- Keeps the wires behind a fan tray's connector away from the fans.
- Datum: the rear wall's inner face, on the connector's centre line; heights from the pan floor's underside. The floor is 1.2 thick.
- The connector's body is 30 × 10 at height 18 and stands 5.3 off the wall. Its wires need 7 mm behind it to turn.
- An earth stud 22 to one side, at height 26.5, stands 6.8 off the wall.
- Eight harness wires leave on the other side, below height 12.
- The nearest fan frame is 20.8 from the wall.
- On the wall: two pegs, 3 across and 0.6 high, at 41 each side, height 25; M3 screws come through from outside at 41 each side, height 18.5.
- It carries only the push of the wires. 3,000 a year.

Between the wires' 12.3 mm and the fan at 20.8 there is room for a thin lid. I set its outside at 13.8 from the wall. That leaves 7.3 mm for the wires to turn and 7 mm of air to the fan.

It is a hat folded from 1.2 mm galvanised steel, 66 wide over the box, with an ear on each side and a flange that closes the top. The bottom stays open, since the pan's floor lies 1.8 mm below.

One side wall stops at height 14, and the harness leaves under it. The other runs down to height 3 and shields the earth wires.

Each ear has a 3.7 hole that drops over its peg, so the cover can't slide while the screws are started. The pegs are only 0.6 high, so a hand keeps it against the wall until the screws bite. A tapped collar beside it takes the screw, so no nut has to be held behind the fans.

The part in CadQuery (millimetres):

```python
"""Connector cover. z counts from the lid's outer face toward the rear wall, whose inner face lies at 13.8; y is the height, and x points to the earth stud's side."""

import math

import cadquery as cq

T, BEND_R = 1.2, 1.2
BEND_OUT = BEND_R + T
M3 = 3
COLLAR_H = 1.2  # tapped collars
LOOSE_HOLE = 3.7
PEG_PITCH = 82
PEG_Z = 25
COVER_HALF, COVER_DEEP, COVER_TOP, COVER_FOOT, COVER_GATE, EAR_L, EAR_SCREW_Z = 33, 13.8, 32, 3, 14, 14.2, 18.5


def flange(at, out, up, width, reach, t=T, radius=BEND_R):
    """A right-angle bend with its wall. It leaves the outer face at `at` along `out`, and turns toward `up`."""
    outer = radius + t
    c = math.sqrt(0.5)
    normal = cq.Vector(*out).cross(cq.Vector(*up))
    return (
        cq.Workplane(cq.Plane(origin=at, xDir=out, normal=normal))
        .moveTo(0, 0)
        .threePointArc((outer * c, outer - outer * c), (outer, outer))
        .lineTo(outer, reach)
        .lineTo(radius, reach)
        .lineTo(radius, outer)
        .threePointArc((radius * c, outer - radius * c), (0, t))
        .close()
        .extrude(width / 2, both=True)
    )


half, top = COVER_HALF - BEND_OUT, COVER_TOP - BEND_OUT - T
cover = (
    cq.Workplane("XY")
    .polyline([
        (-(half - T), COVER_FOOT),
        (half, COVER_FOOT),
        (half, top),
        (half - T, top),
        (half - T, top + T),
        (-(half - T), top + T),
        (-(half - T), top),
        (-half, top),
        (-half, COVER_GATE),
        (-(half - T), COVER_GATE),
    ])
    .close()
    .extrude(T)
)
cover = cover.union(flange((0, top + T, 0), (0, 1, 0), (0, 0, 1), 2 * (half - T), COVER_DEEP))
for s, foot in ((1, COVER_FOOT), (-1, COVER_GATE)):  # the harness leaves under the short end
    middle = (foot + top) / 2
    cover = cover.union(
        flange((s * half, middle, 0), (s, 0, 0), (0, 0, 1), top - foot, COVER_DEEP - BEND_OUT)
    ).union(
        flange((s * (COVER_HALF - T), middle, COVER_DEEP - BEND_OUT), (0, 0, 1), (s, 0, 0), top - foot, EAR_L)
    )

# tapped collars, drawn out of the ears' face away from the wall
screws = [(s * PEG_PITCH / 2, EAR_SCREW_Z) for s in (-1, 1)]
collars = (
    cq.Workplane("XY", origin=(0, 0, COVER_DEEP - T))
    .pushPoints(screws)
    .circle((M3 + T) / 2)
    .extrude(-COLLAR_H)
)
taps = (
    cq.Workplane("XY", origin=(0, 0, COVER_DEEP))
    .pushPoints(screws)
    .circle(M3 / 2)
    .extrude(-(T + COLLAR_H))
)
peg_holes = (
    cq.Workplane("XY", origin=(0, 0, COVER_DEEP))
    .pushPoints([(s * PEG_PITCH / 2, PEG_Z) for s in (-1, 1)])
    .circle(LOOSE_HOLE / 2)
    .extrude(-T)
)

result = cover.union(collars).cut(taps).cut(peg_holes)
```
